In a butterfly valve for water, brine and dilute chemicals at up to 100 °C and 10 bar, this ring is the surface that the disc closes on, and it also seals against both pipe flanges, which stand 56 mm apart. The disc has a spherical rim of 155 mm and two flat hub ends, 32 mm in diameter and 150 mm apart, through which 18 mm shafts pass on the vertical centre line; an elastic ring, moulded on afterwards, fills the space out to the body's 190 mm bore and presses this part inwards. The disc rubs on it at every stroke, and the yearly need is 3,000.

The ring must resist chemicals, slide easily and give a little under the pressure behind it. PTFE does all three. It is turned from sintered tube, as PTFE doesn't flow into an injection mould.

The wall is 3 mm at the 155 mm bore, thin enough to follow the elastic ring. Two flats, 150 mm apart, are left when the bore is milled; they meet the hub ends and seal round the 18 mm shaft holes. The wall there is up to 5.5 mm, so it yields less, which is the price of flat lands.

Flanges 3 mm thick reach out to 186 mm and hold the elastic ring between them. At 58 mm the liner stands 1 mm proud of each body face, so the pipe flanges squeeze it. The mouth flares to 161 mm to lead the disc in, and R6 corners in the channel keep about 3 mm of wall behind the flare.

The part in CadQuery (millimetres):

```python
"""Seat liner."""

import cadquery as cq

BORE = 155
MOUTH_D = 161
SEAT_W = 58
LINER_D = 186
LIP_R = 2
LINER_T, CHANNEL_R = 3, 6
LAND, LAND_W = 75, 34  # flat lands under the disc's hubs
STEM_D = 18


def mirrored(half):
    """A section that is symmetric about y = 0, from its upper half."""
    return [*half, *((x, -y) for x, y in reversed(half))]


def liner_channel():
    """The channel between the liner's flanges, which the backing fills."""
    depth = (LINER_D - BORE) / 2 - LINER_T
    return (
        cq.Workplane("XY")
        .moveTo((LINER_D - depth) / 2, 0)
        .rect(depth, SEAT_W - 2 * LINER_T)
        .revolve(360, (0, 0, 0), (0, 1, 0))
        .edges("%CIRCLE")
        .edges(cq.selectors.RadiusNthSelector(0))
        .fillet(CHANNEL_R)
    )


liner = (
    cq.Workplane("XY")
    .polyline(mirrored([(LINER_D / 2, SEAT_W / 2), (MOUTH_D / 2, SEAT_W / 2), (LAND, LAND_W / 2)]))
    .close()
    .revolve(360, (0, 0, 0), (0, 1, 0))
    .edges("%CIRCLE")
    .edges(cq.selectors.RadiusNthSelector(1))
    .fillet(LIP_R)
    .cut(liner_channel())
)

bore = (
    cq.Workplane("XZ")
    .circle(BORE / 2)
    .extrude(SEAT_W, both=True)
    .intersect(cq.Workplane("XY").box(LINER_D, 4 * SEAT_W, 2 * LAND))
)
stem_hole = cq.Workplane("XY").circle(STEM_D / 2).extrude(LINER_D, both=True)

result = liner.cut(bore).cut(stem_hole)
```
